Needed: the piece between a servo motor and the reducer it drives, at a robot's shoulder and again at its elbow. It must centre the motor's input gear on the reducer and keep the gear grease in.

From the bulkhead's seat face, toward the reducer:
- Seat 254 in diameter, with a 160 mm way through it; four M10 threads on a 216 circle, at 0° and 90°.
- Reducer's bore: 120 diameter, from 14.1 to 29.1 mm.

On the motor's side:
- Flange 180 square, spigot 114.3 × 3 (made 114.27), four M12 on 200 at 45°.
- The gear's sleeve turns with the shaft and is 60 in diameter.

Duty:
- Gear within 0.03 mm of the reducer's axis.
- Motor of up to 42 kg, standing out 385 mm; brake torque 80 N m.
- 240 a year.

The 0.03 mm settles the layout. The bulkhead is a weldment, so the adapter doesn't centre on it. A nose of 119.99 mm reaches through the bulkhead into the reducer's own bore. Nose and motor pilot are ground in one set-up. With 0.03 of play in each fit, that isn't enough: the nose can sag 0.015 in its bore and the motor's spigot 0.015 in the pilot, which uses up the 0.03 and leaves nothing for tolerances. Closer fixed sizes won't do: a 114.3 spigot is commonly h7, 114.265 to 114.3, and a 120 H7 bore may measure 120.035. So nose and pilot are ground to the measured bore and spigot of their own reducer and motor, each with 0.005 to 0.015 of play. The two fits then take 0.015 at most, and 0.015 is left for run-out. The three parts stay together as a set, and a new motor or reducer needs an adapter ground to suit. The model below shows them with 0.01 of play: a 119.99 nose for a bore of 120, and a 114.28 pilot for a spigot of 114.27.

It is a flame-cut S355 disc, turned on both sides, 250 mm across and 20 thick. The nose is 28 mm long: it enters the bore by 13.9 and stops 1.1 short of its floor. An O-ring groove in the engaged part, 4 mm wide with a 115.2 root, squeezes a 3 mm cord to 2.4.

From the motor's side come the 114.28 pilot, 6 deep, then an 80 mm seat for a 60 × 80 × 8 lip seal, then a 66 mm way that clears the sleeve by 3. The M12 threads go through the full 20 mm. The M10 holes lie opposite the motor's flats, where their heads clear it by 10 mm.

The part in CadQuery (millimetres):

```python
"""Motor adapter."""

import cadquery as cq
from math import cos, radians, sin

CLEAR = {3: 3.4, 4: 4.5, 5: 5.5, 6: 6.6, 8: 9, 10: 11, 12: 13.5, 16: 17.5, 20: 22}  # screw holes
LEAD = 0.8
CLOSE = 0.03  # the motor's spigot is made so much under its nominal size
MATCHED = 0.01  # play of nose and pilot, each ground to its measured mate: 0.005 to 0.015


def ring(d, n, start=0.0):
    return [(d / 2 * cos(radians(start + 360 * k / n)), d / 2 * sin(radians(start + 360 * k / n))) for k in range(n)]


LARGE = dict(spigot=114.3, screw=12, screws=ring(200, 4, 45))
INPUT_BORE = 120
O_GROOVE = 4
O_ROOT = 115.2
ADAPTER_D, ADAPTER_T, ADAPTER_SPIGOT_H, ADAPTER_SCREWS = 250, 20, 28, ring(216, 4)
MOTOR_RECESS, INPUT_SEAL, SEAL_FLOOR, SLEEVE_WAY = 6, (60, 80, 8), 15, 66


def section(profile):
    """The half section of a round piece, from (diameter, z) points."""
    return cq.Workplane("XZ").polyline([(d / 2, z) for d, z in profile]).close()


# Drawn for a bore of 120 and a spigot of 114.27; each adapter is ground to its own reducer and motor
ADAPTER_NOSE = INPUT_BORE - MATCHED
ADAPTER_PILOT = LARGE["spigot"] - CLOSE + MATCHED
ADAPTER_SPIGOT = [(INPUT_BORE - 2 * LEAD, ADAPTER_SPIGOT_H), (ADAPTER_NOSE, ADAPTER_SPIGOT_H - 2), (ADAPTER_NOSE, 0), (ADAPTER_D, 0)]
ADAPTER_BORE = [(d, z - ADAPTER_T) for d, z in ((ADAPTER_PILOT + 2 * LEAD, 0), (ADAPTER_PILOT, LEAD), (ADAPTER_PILOT, MOTOR_RECESS), (INPUT_SEAL[1] + 2 * LEAD, MOTOR_RECESS),
                (INPUT_SEAL[1], MOTOR_RECESS + LEAD), (INPUT_SEAL[1], SEAL_FLOOR), (SLEEVE_WAY, SEAL_FLOOR), (SLEEVE_WAY, ADAPTER_T + ADAPTER_SPIGOT_H))]
O_GROOVE_AT = ADAPTER_SPIGOT_H - 9


def o_groove(z):
    return section([(O_ROOT, z), (INPUT_BORE + 1, z), (INPUT_BORE + 1, z + O_GROOVE), (O_ROOT, z + O_GROOVE)])


adapter = (
    section([*ADAPTER_SPIGOT, (ADAPTER_D, -ADAPTER_T), *ADAPTER_BORE])
    .revolve(360, (0, 0, 0), (0, 1, 0))
    .cut(o_groove(O_GROOVE_AT).revolve(360, (0, 0, 0), (0, 1, 0)))
    .copyWorkplane(cq.Workplane("XY"))
    .pushPoints(LARGE["screws"])
    .hole(LARGE["screw"])
    .pushPoints(ADAPTER_SCREWS)
    .hole(CLEAR[10])
)

result = adapter
```
